Eight of these hold a 4 mm toughened pane, weighing 4 kg, behind the window of a 1.2 mm sheet-steel door, and 4,000 are needed a year. The pane lies flat on the door's inner face, overlapping the opening by 8 mm at the sides and 12 mm at top and bottom, and slides in sideways after the holders are fixed; rubber strip 2.5 mm thick and 5 mm wide goes between holder and glass, squeezed by 0.4 mm on the back and also under the pane's lower edge, while the other edges keep the same 2.5 mm clear. A push on the window from outside puts up to 50 N on each holder, none may show through the opening, and the door's own flanges stand 24 mm or more beyond the pane's edge.

A Z-shaped strip does the job: a foot on the door, a short web beside the pane, and a lip over its back. I cut it from 1.2 mm DC01, the door's own thickness, so spot welds take evenly and no screw shows outside. It's painted with the door.

The lip's underside stands 4 + 2.5 - 0.4 = 6.1 mm off the door, which sets the squeeze on the rubber. The lip is 10 mm long. Less the 2.5 mm left at the edge, it covers 7.5 mm of glass and stays hidden behind the 8 mm overlap. The foot is 18 mm, wide enough for the welding electrodes, and ends 20.5 mm from the pane.

At 50 mm long, the lip sees 50 × 6 / 12 = 25 MPa under the push. Only 2.5 mm of the web is flat between the two bends, too little to fold one after the other, so both are formed in one stroke.

CAD program (CadQuery, mm):

```python
"""Pane clip."""

import cadquery as cq

BED_T = 2.5
DOOR_T = 1.2
DOOR_PANE_T = 4
PAD_SQUEEZE = 0.4
DOOR_PANE_RISE = DOOR_PANE_T + BED_T - PAD_SQUEEZE
PANE_CLIP_L = 50
PANE_CLIP_FOOT = 18
PANE_CLIP_LIP = 10


def holder_section(t, rise):
    """A Z: its foot lies on the door, and its lip reaches over the pane."""
    return (
        cq.Workplane("YZ")
        .moveTo(-PANE_CLIP_LIP, rise)
        .lineTo(-t, rise)
        .tangentArcPoint((t, -t))
        .lineTo(0, 2 * t)
        .tangentArcPoint((2 * t, -2 * t))
        .lineTo(PANE_CLIP_FOOT, 0)
        .lineTo(PANE_CLIP_FOOT, t)
        .lineTo(2 * t, t)
        .tangentArcPoint((-t, t))
        .lineTo(t, rise - t)
        .tangentArcPoint((-2 * t, 2 * t))
        .lineTo(-PANE_CLIP_LIP, rise + t)
        .close()
    )


result = holder_section(DOOR_T, DOOR_PANE_RISE).extrude(PANE_CLIP_L / 2, both=True)
```
